Design the left aileron of a survey drone, turning 25° up and 28° down. The datum is the hinge line at the control horn, 1.6 mm under the wing's top surface; the wing's opening reaches 102 mm inboard and 265 mm outboard of it. There the wing is about 11 mm thick, and its section runs on 33 mm aft to the trailing edge. Three flat hinges sit 80 mm inboard, 29 and 215 mm outboard, each with a moving leaf 16 mm wide, 13 long and 0.8 thick. The horn's base, 18 x 8 mm, lies under the surface 11.5 mm aft, and its rod pulls with up to 38 N, 20 mm below the hinge line. It flies in full sun, at 80 a year.

This is a long, thin shape with local details, so sintered nylon suits it: hollow with a 1 mm wall, yet solid where the loads enter. It is printed standing on its end. Both ends are open, and the powder leaves there. Bare nylon yellows and turns brittle in the sun, so the outside gets a UV-resistant white paint, with the hinge slots masked for the bond.

The nose is bevelled by 32° from just behind the hinge line. When the aileron drops 28°, its lower edge swings forward and still has 4° to spare. At 365 mm it has 0.8 mm free at each end of the opening.

Each hinge leaf goes into a slot 16.4 mm wide and 1 mm high, with walls round it, where it is bonded. At the horn the body is solid for 24 mm. A shallow recess underneath keeps the horn's base from turning, and a 2.9 mm screw from above pulls it in. The screw's head, 2.4 mm high, bears on a shallow flat seat and stands about 1.7 mm proud of the top surface; it stays clear of the wing at every angle and costs only a little drag. Behind 93% of the wing's chord the section is too thin to hollow and stays solid.

The part in CadQuery (millimetres):

```python
"""Left aileron."""

import math
import cadquery as cq

SHELL = 1.0
SKIN = 1.0
WING_ROOT, WING_TIP = (194, -110, 105), (1120, -70, 70)  # x, leading edge, trailing edge
WING_THICK, WING_CAMBER = 0.12, 0.04
AILERON_X, AILERON_SPAN, AILERON_HINGE, AILERON_KNUCKLES = 818, (-101, 264), 0.80, (-80, 29, 215)
HINGE_DROP = 1.6
HINGE_LEAF = (16, 13, 0.8)
KNUCKLE_D = 2.4
HINGE_GAP = 0.3
BEVEL = 32
HORN_Y = 11.5
HORN_SEAT = -7.7
HORN_TOP = -1.3
HORN_BASE = 8


def solve(rising, low, high):
    """Where a rising function passes zero."""
    for _ in range(30):
        middle = (low + high) / 2
        low, high = (low, middle) if rising(middle) > 0 else (middle, high)
    return middle


FOIL_STEPS = 18


def foil_point(chord, s, side, off):
    """The point at chord fraction s, `off` outside; y runs aft from the leading edge."""
    def inside(f):
        half = 5 * WING_THICK * chord * (0.2969 * math.sqrt(f) - 0.126 * f - 0.3516 * f ** 2 + 0.2843 * f ** 3 - 0.1036 * f ** 4)
        return cq.Vector(0, f * chord, half * (1 + side * 2 * WING_CAMBER / WING_THICK * (1 - (1 - f) ** 4)) + 0.25 * f)

    way = (inside(s + 1e-7) - inside(s)).normalized()
    p = inside(s) + cq.Vector(0, -way.z, way.y) * off + way * (off * (s == 1))
    return cq.Vector(0, p.y, side * p.z if s else 0)


def point(x, s, side, off):
    """A point of the wing, a straight-tapered panel along x."""
    f = (x - WING_ROOT[0]) / (WING_TIP[0] - WING_ROOT[0])
    lead, trail = [a + (b - a) * f for a, b in zip(WING_ROOT[1:], WING_TIP[1:])]
    return foil_point(trail - lead - 2 * SKIN, s, side, off) + cq.Vector(x, lead + SKIN, 0)


def height(x, y, side, off):
    return point(x, solve(lambda s: point(x, s, side, off).y - y, 0, 1), side, off).z


def wire(x, off, end=1.0):
    """The wing's section at x."""
    fractions = [end * (k / FOIL_STEPS) ** 2 for k in range(FOIL_STEPS + 1)]
    top, bottom = ([point(x, s, side, off) for s in fractions] for side in (1, -1))
    parameters = list(range(FOIL_STEPS + 1))
    return cq.Wire.assembleEdges([
        cq.Edge.makeSpline(top, parameters=parameters),
        cq.Edge.makeLine(top[-1], bottom[-1]),
        cq.Edge.makeSpline(bottom, parameters=parameters),
    ])


# On the hinge line at the horn: x along the hinge, y aft
here, on = (point(AILERON_X + step, AILERON_HINGE, 1, SKIN) for step in (0, 100))
along = on - here
frame = cq.Location(cq.Plane(here, along, along.cross(cq.Vector(0, 1, 0)))) * cq.Location((0, 0, -HINGE_DROP))


def spot(x, y, z=0):
    """A point of the hinge's frame, in the panel's."""
    return cq.Vector(*(frame * cq.Location((x, y, z))).toTuple()[0])


def slope():
    """How steeply the top skin falls toward the hinge."""
    ahead, hinge = (spot(0, y) for y in (-HINGE_LEAF[1], 0))
    return math.degrees(math.atan2(height(ahead.x, ahead.y, 1, SKIN) - hinge.z - HINGE_DROP, HINGE_LEAF[1]))


def body(extra, off, end=1.0):
    """The wing along the aileron and `extra` past its ends, in the hinge's frame."""
    xs = AILERON_X + AILERON_SPAN[0] - extra, AILERON_X + AILERON_SPAN[1] + extra
    loft = cq.Solid.makeLoft([wire(x, off, end) for x in xs], True)
    return cq.Workplane(obj=loft.moved(frame.inverse))


def bevelled(x0, x1, back=0.0):
    """All that lies behind a control surface's bevelled nose."""
    nose = HINGE_GAP + back
    corners = [(nose, 4), (nose, 0), (nose + 20 * math.tan(math.radians(BEVEL)), -20), (70, -20), (70, 4)]
    return cq.Workplane("YZ", origin=(x0, 0, 0)).polyline(corners).close().extrude(x1 - x0)


def horn_base(grow=0.0):
    return (
        cq.Workplane("XY", origin=(0, HORN_Y, HORN_SEAT))
        .rect(10 + HORN_BASE + 2 * grow, HORN_BASE + 2 * grow)
        .extrude(-5)
        .edges("|Z")
        .fillet(2 + grow)
    )


(x0, x1), solid, (width, reach, thick) = AILERON_SPAN, 12, HINGE_LEAF

# The hinges' places: a moving leaf dips a little more than the top skin
dip = -slope() - 3
leaves = [cq.Plane(cq.Location((x, 0, 0), (1, 0, 0), dip)) for x in AILERON_KNUCKLES]

hollow = (
    body(30, 0, 0.93)
    .intersect(bevelled(x0 - 1, x1 + 1, 1.3))
    .cut(cq.Workplane("XY", origin=(0, 3, 0)).box(2 * solid, 2 * HORN_Y + 6, 100))
)
for leaf in leaves:
    hollow = hollow.cut(
        cq.Workplane(leaf).box(width + 2 * SHELL + 0.4, 2 * (reach + SHELL), 2 * HINGE_DROP + 0.4)
    )

surface = body(20, SKIN).intersect(bevelled(x0, x1)).cut(hollow)
for leaf in leaves:
    surface = surface.cut(cq.Workplane(leaf).box(width + 0.4, 2 * reach + 0.2, thick + 0.2))
    surface = surface.cut(
        cq.Workplane(leaf)
        .workplane(offset=-KNUCKLE_D / 2 - 0.1)
        .box(width + 0.4, KNUCKLE_D + 0.2, 5, centered=(True, True, False))
    )

horn_screw = cq.Workplane("XY", origin=(0, HORN_Y, HORN_TOP))
surface = (
    surface.cut(horn_base(0.15))
    .cut(horn_screw.circle(3).extrude(4))
    .cut(horn_screw.circle(1.6).extrude(-10))
)

result = surface
```
